An equipment rack has three of these struts on each side, one above the other. They join the front and rear posts and carry the uprights that hold the equipment. Yearly need: 720.

Measure along the rack's depth from its middle.

- Posts: flat inner faces from 247 to 285 mm, front and rear.
- Uprights: flanges that lie flat on the strut from 186 to 225 mm, front and rear, and are fixed for good.
- Load: equipment of 50 kg on the front uprights alone, 82 N down on each strut.
- Cables must be tied to it at many places between the uprights.
- At most 90 mm high, and as flat as possible, since the equipment needs the width.

The load acts downward, in the plane of a strip on edge, so flat sheet will do: 1.52 mm DC01, 70 mm high. That takes only 1.5 mm of the rack's width on each side.

The strut is 550 mm long and laps each post by 28 mm, room for the welds. At 82 N, close to a post, stress is negligible.

Seventeen upright slots, 40 x 9 mm at 20 mm pitch, take cable ties anywhere in the middle. The outermost ends at 164.5 mm, so the metal under the uprights' flanges from 186 mm on stays whole for welding. Front and rear are alike, and one piece fits all six places.

The part in build123d (millimetres):

```python
"""Rack strut."""

import math
from typing import NamedTuple
from build123d import *

X = Vector(1, 0, 0)
Y = Vector(0, 1, 0)
Z = Vector(0, 0, 1)
CUT = Mode.SUBTRACT
DRILL_POINT = 0.3  # length of a 118 degree point, in diameters
STOCK = 3  # on the machined faces of castings, which are drawn without their small inside fillets
LEAD_IN = 0.5


class Seat(NamedTuple):
    """Round machined recesses: floors at the points, open for reach along out. inner is the hole that is there already."""
    name: str
    points: list
    out: Vector
    d: float
    reach: float
    inner: float = 0
    mouth: float = 0  # a seat that fits has a lead-in this far above its floor


class Land(NamedTuple):
    """A milled flat or pocket, w along across by h, with corners of radius r."""
    name: str
    at: Vector
    out: Vector
    across: Vector
    w: float
    h: float
    reach: float = STOCK + 1
    r: float = 26


class Sheet(NamedTuple):
    t: float
    sketch: Sketch
    flanges: tuple = ()
    r: float = 0
    on: Plane = Plane.XY


def facing(at, out):
    """The plane through at whose normal is out; its x is the next axis round."""
    out = Vector(out)
    return Plane(Vector(at), x_dir=X if abs(out.Z) > 0.99 else Z if abs(out.Y) > 0.01 else Y, z_dir=out)


RACK_WIDTH = 600
RACK_DEPTH = 570
RACK_TUBE, RACK_T = 38.1, 1.52
RACK_SPAN = (RACK_WIDTH - 2 * RACK_TUBE, RACK_DEPTH - 2 * RACK_TUBE)


def front(x):
    """Sketch in y and z; it is extruded toward +x."""
    return Plane.YZ.offset(x)


def outline(points, r=0):
    """A polygon; a third number, or r, rounds a corner."""
    if sum(a[0] * b[1] - b[0] * a[1] for a, b in zip(points, [*points[1:], points[0]])) < 0:
        points = points[::-1]
    with BuildSketch() as sketch:
        Polygon(*[p[:2] for p in points], align=None)
        for p in points:
            if radius := p[2] if len(p) > 2 else r:
                fillet(sketch.vertices().sort_by_distance((*p[:2], 0))[0], radius)
    return sketch.sketch


def oblong(x0, x1, y0, y1, r=0):
    return outline([(x0, y0), (x1, y0), (x1, y1), (x0, y1)], r)


def centred(w, h, r=0, at=(0, 0)):
    return oblong(at[0] - w / 2, at[0] + w / 2, at[1] - h / 2, at[1] + h / 2, r)


def slots(length, width, points, angle=0):
    with BuildSketch() as sketch:
        with Locations(*points):
            SlotOverall(length, width, rotation=angle)
    return sketch.sketch


def pad(plane, sketch, amount, mode=Mode.ADD):
    extrude(plane * sketch, amount, dir=plane.z_dir, mode=mode)


def machine(cuts):
    """Takes seats, lands and holes out of the part that is being built."""
    for cut in cuts:
        if isinstance(cut, Land):
            pad(Plane(cut.at, x_dir=cut.across, z_dir=cut.out), centred(cut.w, cut.h, cut.r), cut.reach, CUT)
            continue
        r = cut.d / 2
        if isinstance(cut, Seat):
            mouth = [(r, cut.mouth - LEAD_IN), (r + 2 * LEAD_IN, cut.mouth + LEAD_IN), (r, cut.mouth + LEAD_IN)] if cut.mouth else []
            profile = [(0, 0), (r, 0), *mouth, (r, cut.reach), (0, cut.reach)]
        else:
            mouth = [(r, -cut.thread), (cut.tap / 2, -cut.thread), (cut.tap / 2, 1)] if cut.tap else [(r, 1)]
            profile = [(0, -cut.depth - DRILL_POINT * cut.d), (r, -cut.depth), *mouth, (0, 1)]
        tool = Solid.revolve((Plane.XZ * outline(profile)).face(), 360, Axis.Z)
        add([facing(p, cut.out).location * tool for p in cut.points], mode=CUT)


def fold(sheet):
    """Adds a sheet with its bends and flanges to the part that is being built."""
    def leaf(place, sketch, flanges):
        if sketch:
            pad(Plane(place), sketch, sheet.t)
        for flange in flanges:
            edge = Vector(flange.b) - Vector(flange.a)
            root = place * Pos(*flange.a) * Rot(0, 0, math.degrees(math.atan2(edge.Y, edge.X)))
            centre = Pos(0, 0, sheet.t + sheet.r if flange.angle > 0 else -sheet.r)
            hinge = Plane(root * centre)
            revolve(root * (Plane.XZ * oblong(0, edge.length, 0, sheet.t)), Axis(hinge.origin, hinge.x_dir * math.copysign(1, flange.angle)), abs(flange.angle))
            leaf(root * centre * Rot(flange.angle, 0, 0) * centre.inverse(), flange.sketch, flange.flanges)
    leaf(sheet.on.location, sheet.sketch, sheet.flanges)


STRUT_FACE = RACK_SPAN[0] / 2 - RACK_T


def rack_strut():
    return Sheet(RACK_T, centred(RACK_DEPTH - 20, 70, 3) - slots(40, 9, [(20 * k, 0) for k in range(-8, 9)], 90), on=front(STRUT_FACE))


sheet = rack_strut()
cuts = ()

with BuildPart() as part:
    fold(sheet)
    machine(cuts)

result = part.part
```
